Four sensors in a camera head must look exactly one way and shed about 1.6 W into the metal shell. Design what they are fixed to; we need 60 a year.

Centre of the head as origin, seen from in front, y up, mm:
- Barrels pass forward: 12 at (−13, 8.7), 14 at (9.2, 8.7), 13 at (−13, −8.7), and a 7.6 wide upright slot-shaped pair at (8.7, −8.7), centres 7.6 apart. The bodies' flat fronts lie behind.
- Their M1.6 threads: (−7.3, 3), (−18.7, 14.4); (16.4, 14.9), (2, 2.5); (−6.8, −2.5), (−19.2, −14.9); (14.7, −8.7), (2.7, −8.7).
- M2 screws of the face pass at (−2.4, ±15).
- Shell: 46 high. Its rim has recesses 24.1 wide and 1.5 deep at top and bottom. The shell's wall behind them is 1.2 thick. Between them, inside the face's lip, 42.6 × 41 is free.

The head tilts and vibrates.

One flat surface gives four sensors one direction, so this is a plate with every body screwed against its back. I mill it from 1.5 mm 6061-T6 sheet, which conducts heat well, and drill the screw holes in the same setting. A 1 mm cutter finishes the four inner corners beside the tongues, as a radius over 0.5 mm there would eat into the play to the face's lip. A laser's ±0.1 mm could use up all the play of the barrels.

Its middle is 42.2 × 40.6 mm. Two tongues, 24 mm wide, reach to the full 46 mm and lie in the shell's recesses, flush at 1.5 mm, under the face. They locate the plate sideways and lead the heat out; up and down it has 0.2 mm of play either way, which turns no sensor. Half of 1.6 W over 15 mm of a 24 × 1.5 section costs 0.8 × 0.015 / (167 × 36e-6) = 2 K.

The face alone wouldn't surely clamp the tongues. Sheet of 1.5 mm may come 0.1 mm thin; the face then stops on the shell's rim, and a dry plate could rattle, with an air gap in the heat's way. So I bed the tongues in neutral-curing, heat-conducting silicone of 1 W/m K where they lie on the shell's 1.2 mm wall. A film of 0.1 mm costs another 0.8 × 0.0001 / (1 × 28.8e-6) = 2.8 K, which makes about 5 K in all. The face is screwed on while the silicone is wet, so that it fills only the gap that the sheet leaves; once set, it also holds the plate up and down. For a repair, a thin blade under the tongues' ends cuts it.

Barrel holes are 0.1 mm wider than the barrels and place each sensor. The M1.6 screws have 1.8 mm holes, so they only clamp and don't fight the barrels for position. The face's two screws pass through 2.4 mm holes.

The part in FreeCAD (millimetres):

```python
"""Sensor plate. The four sensors are screwed flat against it, so that they look one way. Its tongues are bedded in the shell's rim in heat-conducting silicone, and lead their heat to it."""

import math
import FreeCAD as App
import Part
from FreeCAD import Vector

BOND = 0.1
TILT_SEAT = 1.4
HEAD_W = 52
PITCH_SUNK = 2
HEAD_ROWS = [(20, 49, 39), (11, HEAD_W, 46)]
HEAD_BACK = -21.5
HEAD_WALL = 1.2
HEAD_TAPER, HEAD_TAPER_ANGLE = 4, 30  # the same all round
HEAD_KNEE = HEAD_BACK + HEAD_TAPER / math.tan(math.radians(HEAD_TAPER_ANGLE))
HEAD_POCKETS = [(HEAD_KNEE, 2 * (HEAD_W / 2 - PITCH_SUNK - TILT_SEAT), HEAD_ROWS[1][2] - 2 * HEAD_WALL, 5.5), (-17.4, 44, 40, 5), (HEAD_BACK + HEAD_WALL, 40.6, 36.6, 4.5)]
WIDE_AT, ZOOM_AT, THERMAL_AT, RANGER_AT = (-13, 8.7), (9.2, 8.7), (-13, -8.7), (8.7, -8.7)
RANGER_PITCH = 7.6
WIDE_D = 12
ZOOM_D = 14
THERMAL_D = 13
RANGER_D = 7.6
MODULE_BODIES = {WIDE_AT: ((15, 15), (5.7, -5.7)), ZOOM_AT: ((18, 16), (7.2, 6.2)), THERMAL_AT: ((16, 16), (6.2, 6.2)), RANGER_AT: ((16, 16), (6, 0))}  # size, and one of two screws
SENSOR_PLATE_T = 1.5
SENSOR_TONGUE = 24
BEZEL_SCREWS = [(-2.4, 15), (-2.4, -15)]
CLEAR = {1.6: 1.8, 2: 2.4, 2.2: 2.5, 2.5: 2.9, 3: 3.4, 5: 5.5}


def centred(width, height, low, high, radius=0.0):
    box = Part.makeBox(width, height, high - low, Vector(-width / 2, -height / 2, low))
    if radius:
        upright = [e for e in box.Edges if e.BoundBox.ZLength > (high - low) / 2]
        box = box.makeFillet(radius, upright)
    return box


def slot(a, b, width, low, high):
    a, b = Vector(a[0], a[1], low), Vector(b[0], b[1], low)
    end = (b - a).normalize() * (width / 2)
    side = Vector(-end.y, end.x, 0)
    wire = Part.Wire([
        Part.LineSegment(a - side, b - side).toShape(),
        Part.Arc(b - side, b + end, b + side).toShape(),
        Part.LineSegment(b + side, a + side).toShape(),
        Part.Arc(a + side, a - end, a - side).toShape(),
    ])
    return Part.Face(wire).extrude(Vector(0, 0, high - low))


def holes(spots, d, low, high):
    return [Part.makeCylinder(d / 2, high - low, Vector(x, y, low)) for x, y in spots]


def ranger_barrel(low, high, grow=0.0):
    x, z = RANGER_AT
    return slot((x, z - RANGER_PITCH / 2), (x, z + RANGER_PITCH / 2), RANGER_D + grow, low, high)


def head_pocket(step, low, high, inset=0.0):
    _, width, height, radius = HEAD_POCKETS[step]
    return centred(width - 2 * inset, height - 2 * inset, low, high, radius - inset)


def module_screws(at):
    x, z = MODULE_BODIES[at][1]
    return [(at[0] + side * x, at[1] + side * z) for side in (1, -1)]


MODULE_SCREWS = [spot for at in MODULE_BODIES for spot in module_screws(at)]

plate = head_pocket(0, 0, SENSOR_PLATE_T, 1.5)
plate = plate.fuse(centred(SENSOR_TONGUE, HEAD_ROWS[1][2], 0, SENSOR_PLATE_T)).removeSplitter()

cuts = [ranger_barrel(-1, SENSOR_PLATE_T + 1, BOND)]
for at, barrel in ((WIDE_AT, WIDE_D), (ZOOM_AT, ZOOM_D), (THERMAL_AT, THERMAL_D)):
    cuts += holes([at], barrel + BOND, -1, SENSOR_PLATE_T + 1)
cuts += holes(MODULE_SCREWS, CLEAR[1.6], -1, SENSOR_PLATE_T + 1)
cuts += holes(BEZEL_SCREWS, CLEAR[2], -1, SENSOR_PLATE_T + 1)

result = plate.cut(cuts).removeSplitter()
Part.show(result)
```
